- Carries one line of a pressure switch, 2 A at 24 V DC or 1 A at 250 V AC, from a soldered lead into a cable socket.
- Datum: the plug's face, from which the blade stands up.
- Socket: EN 175301-803 form A, whose blade is a flat 6.3 x 0.8, centred 9 from the plug's axis. The earth blade is 12.8 high and must touch first by at least 2.
- Plug body: plastic moulded round the blade, 2.8 thick, with a cover that goes on to 5.8 below the face. The blade mustn't pull out or push in.
- Lead: stranded AWG24, hooked and soldered by hand below the cover; room down to 8.7 below the face.
- Plugging and unplugging push it sideways.
- 60,000 a year.

Sideways pushes while plugging bend a free-standing strip, so I fold this blade into a channel, 5 mm wide and 2.1 mm deep, of 0.8 mm brass. Against bending across its flat side it is more than five times as stiff as the flat 6.3 mm strip. The price is a section that differs from the standard's, so it has to be tried in the sockets on the market.

It stands 10.3 mm high, 2.5 mm below the earth blade. The free corners of the channel's legs are rounded.

Inside the plastic the strip narrows to a 1.4 mm waist, which keys it both ways. The waist has 1.12 mm², so 2 A is 1.8 A/mm². Below, a lug 2.6 mm wide goes down to 8.3 mm, with a 1 mm eye for hooking the lead clear of the cover.

At 60,000 a year it is blanked in C260, folded at 0.65 mm inside radius, pierced after folding so that the holes stay true, and tinned.

CAD program (build123d, mm):

```python
"""Contact blade."""

from build123d import *

LIP_T = 1.5
FLANGE_T = 1.3
SKIRT_H = 3
BLADE_T = 0.8
CONTACT_W, CONTACT_DEPTH, CONTACT_H, BEND_R, TIP_R = 5, 2.1, 10.3, 0.65, 0.6  # channel section, where the standard has a flat 6.3 x 0.8
DETENT_D, DETENT_DROP = 1.6, 4.4
WINDOW_W = 1.7
WINDOW_Z = 0.1
WINDOW_R = 0.4
CONTACT_WINDOW_H = 1
ROOT_H, WAIST_W, LUG_W, LUG_L, EYE_D = 1.6, 1.4, 2.6, SKIRT_H + 2.5, 1  # the eye stands clear of the skirt for soldering
BASE_T = LIP_T + FLANGE_T


def blade_lug():
    """Below a blade: a waist that keys it in the plastic, and a solder lug."""
    with BuildSketch() as lug:
        with Locations((0, -(ROOT_H + BASE_T) / 2)):
            Rectangle(WAIST_W, BASE_T - ROOT_H)
        with Locations((0, -BASE_T - LUG_L / 2)):
            Rectangle(LUG_W, LUG_L)
        fillet(lug.vertices().group_by(Axis.Y)[0], WINDOW_R)
        with Locations((0, -BASE_T - LUG_L + LUG_W / 2)):
            Circle(EYE_D / 2, mode=Mode.SUBTRACT)
    return lug.sketch


def blade_holes(height, window_h):
    with BuildSketch() as holes:
        with Locations((0, height - DETENT_DROP)):
            Circle(DETENT_D / 2)
        with Locations((0, WINDOW_Z + window_h / 2)):
            RectangleRounded(WINDOW_W, window_h, WINDOW_R)
    return holes.sketch


with BuildPart() as blade:
    with BuildSketch(Plane.XY.offset(-ROOT_H)):  # channel, open toward the middle of the plug
        with Locations((0, BLADE_T / 2 - CONTACT_DEPTH)):
            RectangleRounded(CONTACT_W, 2 * CONTACT_DEPTH, BEND_R + BLADE_T)
            RectangleRounded(CONTACT_W - 2 * BLADE_T, 2 * (CONTACT_DEPTH - BLADE_T), BEND_R, mode=Mode.SUBTRACT)
        split(bisect_by=Plane.XZ.offset(CONTACT_DEPTH - BLADE_T / 2), keep=Keep.BOTTOM)
    extrude(amount=ROOT_H + CONTACT_H)
    fillet(blade.edges().group_by(Axis.Y)[0].group_by(Axis.Z)[-1], TIP_R)
    with BuildSketch(Plane.XZ):
        add(blade_lug())
    extrude(amount=BLADE_T / 2, both=True)
    with BuildSketch(Plane.XZ):
        add(blade_holes(CONTACT_H, CONTACT_WINDOW_H))
    extrude(amount=BLADE_T / 2, both=True, mode=Mode.SUBTRACT)

result = blade.part
```
